A gripper and a camera hang on a plate that must sit exactly 53 mm below a robot's tool flange, always at the same angle after a change. Flange and plate both have a 20 mm pilot bore on the axis, 8 and 3.5 mm deep, and a 5 mm pin hole on a 31.5 mm circle at 45°; four M5 screws, on the same circle at 0, 90, 180 and 270°, come up through the plate and end in the flange. What joins the two carries about 8 N m of bending when the hand is held level, adds its own mass to the wrist's load, and is made 40 times a year.

Mass at the wrist counts, so the piece is 6061 aluminium. It is round, and one turning job gives both faces and both pilots.

The body is 43 mm in diameter, which leaves 2.8 mm of wall outside the screw holes. A 14 mm bore takes out metal that does little in bending: 8 N m gives about 1 MPa.

At each end a 19.97 mm pilot centres the joint, 4 mm long at the flange and 3 mm at the plate, so neither touches bottom. Each end also has a 5 mm hole, 5 mm deep, for a pin that sets the angle. The pin is relieved toward the centre, so that it does not fight the pilot.

Four 5.8 mm holes let the long screws pass right through, and one set clamps plate, spacer and flange together. Anodising protects the faces during tool changes.

The model, in build123d:

```python
"""Tool spacer. A pilot and a dowel at each end locate it on the flange, and the plate on it."""

import math
from build123d import *

PILOT = 0.03
FLANGE_CIRCLE = 31.5
FLANGE_PILOT = 20
SPACER = 53
WAY = {"x": Vector(1, 0, 0), "y": Vector(0, 1, 0), "z": Vector(0, 0, 1)}
CUT = Mode.SUBTRACT
CENTRE = [(0, 0)]


def on(axis, level):
    """The sketch plane across an axis. Its coordinates are (y, z), (x, z) or (x, y)."""
    return {"x": Plane.YZ.offset(level), "y": Plane.XZ.offset(-level), "z": Plane.XY.offset(level)}[axis]


def polar(radius, angle, at=(0, 0)):
    return at[0] + radius * math.cos(math.radians(angle)), at[1] + radius * math.sin(math.radians(angle))


def bolt_circle(d, count, at=(0, 0), start=None):
    return [polar(d / 2, (180 / count if start is None else start) + k * 360 / count, at) for k in range(count)]


def disc(d, at=(0, 0)):
    return Face(Wire.make_circle(d / 2, Plane((*at, 0))))


def polygon(*corners):
    """A closed outline; a corner's third number is its radius."""
    face = Face(Wire.make_polygon([c[:2] for c in corners]))
    for u, v, r in (c for c in corners if len(c) > 2 and c[2]):
        face = face.fillet_2d(r, [min(face.vertices(), key=lambda p: math.hypot(p.X - u, p.Y - v))])
    return face


def pad(sketch, a, b, axis="z", mode=Mode.ADD):
    """Extrudes one sketch, or a list of them, from level a to level b."""
    faces = [on(axis, a) * f for s in (sketch if isinstance(sketch, list) else [sketch]) for f in s.faces()]
    extrude(faces, amount=abs(b - a), dir=WAY[axis] * (b - a), mode=mode)


def rod(d, a, b, axis="z", spots=CENTRE, mode=Mode.ADD):
    pad([disc(d, s) for s in spots], a, b, axis, mode)


def bore(d, a, b, axis="z", spots=CENTRE):
    rod(d, a, b, axis, spots, CUT)


def turned(*profile, axis="z", mode=Mode.ADD):
    """Revolves a half section given as (diameter, level); a third number rounds that corner."""
    across = Vector(0, 1, 0) if axis == "x" else Vector(1, 0, 0)
    section = Plane((0, 0, 0), across, across.cross(WAY[axis])) * polygon(*((p[0] / 2, *p[1:]) for p in profile))
    revolve(section, Axis((0, 0, 0), WAY[axis]), mode=mode)


TOOL_BOLTS, TOOL_DOWEL = bolt_circle(FLANGE_CIRCLE, 4, start=0), bolt_circle(FLANGE_CIRCLE, 4)[:1]

pilot = FLANGE_PILOT - PILOT
with BuildPart() as p:
    turned((0, 4), (pilot - 1, 4), (pilot, 3.5), (pilot, 0), (42, 0), (43, -0.5), (43, 0.5 - SPACER), (42, -SPACER), (pilot, -SPACER),
           (pilot, -SPACER - 2.5), (pilot - 1, -SPACER - 3), (0, -SPACER - 3))
    bore(14, 4, -SPACER - 3)
    bore(5.8, 0, -SPACER, spots=TOOL_BOLTS)
    bore(5, 0, -5, spots=TOOL_DOWEL)
    bore(5, -SPACER, 5 - SPACER, spots=TOOL_DOWEL)

result = p.part
```
